Operators must see the cartons through a packing machine's rear door without reaching them. Design the door's pane.

The door's frame is slotted aluminium profile. Inside the frame the clear opening is 1,330 x 630 mm. The slot runs all round, 6.2 mm wide and 9.5 mm deep. The frame is screwed together round the pane, so the pane needs no fasteners.

Someone may lean on the middle with 200 N, and the pane must not spring out. The hall is between 5 and 35 °C, and the door is assembled at about 20 °C. The pane is wiped with a damp cloth.

One for each machine, 30 a year.

Clear extruded acrylic, 6 mm thick, slides into the 6.2 mm slot without rattling much, and the laser leaves a smooth edge. Sheet sold as 6 mm varies: extruded sheet can be up to 6.3 mm thick, and cast sheet up to 7 mm. So order extruded sheet and gauge it before cutting; only sheet of 6.1 mm or less will do. At 30 a year a plain cut sheet needs no tool.

The pane measures 1,346 x 646 mm, so it enters the slot by 8 mm on every side and leaves 1.5 mm to the slot's floor. Acrylic grows about 0.07 mm per metre and kelvin. Over 1,346 mm, the 3 mm of total play takes up 32 K, twice the 15 K expected.

A 200 N push in the middle bows the pane by roughly 20 mm. That draws the long edges together by about 2 mm. The pane stands on the lower slot's floor, so the upper slot holds only 6.5 mm of it. About 4.5 mm is left there, so it stays in place.

There are no holes and no screws. Holes are where acrylic usually starts to crack, and the frame already holds all four edges.

The part in build123d (millimetres):

```python
"""Rear lower guard."""

from collections import defaultdict
from build123d import *

PROFILE = 30
PANE_T = 6
PANE_GRIP = 8
REAR_DOOR_W = 1390
REAR_DOOR_H = 690
HOLES = defaultdict(list)


def tap_drill(hole):
    """Diameter and depth of the drilled hole under a thread."""
    return round(hole.d - hole.pitch + 0.01, 1), hole.depth + 2 * hole.pitch


def screw_holes(piece):
    """Cuts the piece's hole series into the part that is being built."""
    cutters = []
    for hole in HOLES[piece]:
        mouth = Plane(hole.at, z_dir=hole.along)
        cutters.append(Solid.make_cylinder(hole.d / 2, hole.depth, mouth))
        if hole.pitch:
            d, depth = tap_drill(hole)
            cutters.append(Solid.make_cylinder(d / 2, depth, mouth))
    if cutters:
        add(cutters, mode=Mode.SUBTRACT)


def plate(piece, width, height, thickness, corner=0):
    """A rectangular plate on Z = 0, with its holes."""
    with BuildPart() as flat:
        with BuildSketch() as outline:
            Rectangle(width, height)
            if corner:
                fillet(outline.vertices(), corner)
        extrude(amount=thickness)
        screw_holes(piece)
    return flat.part


piece = "Rear lower guard"
width = REAR_DOOR_W
height = REAR_DOOR_H

result = plate(piece, width - 2 * (PROFILE - PANE_GRIP), height - 2 * (PROFILE - PANE_GRIP), PANE_T)
```
